Two wheelsets carry a toy railway engine, and each needs an axle: 1,000 a year.

- It turns in a plain 4.3 mm bore through a wooden block 26 mm wide. A loose washer, 4.3 mm bore and 0.8 mm thick, lies at each side.
- The wheels are brass, 5 mm wide and 24 mm over the flange, with a reamed bore of 3.00 to 3.01 mm. They must turn with the axle.
- The track standard and the flanges set the wheel backs 28.0 to 28.3 mm apart, without measuring at assembly.
- One wheel goes on after the axle is through the block.
- The axle must not stand out beyond the wheels.
- Worst load: a child pulls a wheel outward at its flange with 90 N.
- Indoor air, sometimes damp.

Spacing should come from the part, not from the person at the press. So the axle has a 4 mm journal, 28.2 mm long, with a shoulder at each end for the wheels to seat against. The journal has 0.3 mm of clearance in the bore, and 28.2 - 26 - 1.6 = 0.6 mm of end play.

The seats are 3.03 mm across, with a tolerance centred on that size, so about 0.01 mm of grip remains at the worst limits. They are 5 mm long and end flush with the wheels. A 0.5 mm taper at each tip starts the wheel square.

A 90 N pull at the flange bends the seat with 90 x 12 N·mm, about 400 MPa. That rules out soft steel; bright-drawn C45 yields at about 500 MPa. It is turned from 4 mm bar, so the journal keeps the bar's own surface, and oiled against rust.

The model, in FreeCAD:

```python
"""Axle."""

import FreeCAD as App
import Part
from FreeCAD import Vector

BACK_TO_BACK = 28.2
WHEEL_W, WHEEL_BORE = 5, 3
AXLE_L = BACK_TO_BACK + 2 * WHEEL_W
LEAD_L, LEAD_DROP = 0.5, 0.15  # taper that starts the wheel square
AXLE_D = 4
SEAT_D = WHEEL_BORE + 0.03


def axle():
    """The wheels are pressed up to the journal's shoulders, which set their spacing."""
    end, shoulder, seat = AXLE_L / 2, BACK_TO_BACK / 2, SEAT_D / 2
    lead = end - LEAD_L
    journal = Part.makeCylinder(AXLE_D / 2, BACK_TO_BACK, Vector(-shoulder, 0, 0), Vector(1, 0, 0))
    seats = Part.makeCylinder(seat, 2 * lead, Vector(-lead, 0, 0), Vector(1, 0, 0))
    leads = [
        Part.makeCone(seat, seat - LEAD_DROP, LEAD_L, Vector(side * lead, 0, 0), Vector(side, 0, 0))
        for side in (1, -1)
    ]
    return journal.multiFuse([seats, *leads]).removeSplitter()


result = axle()
Part.show(result)
```
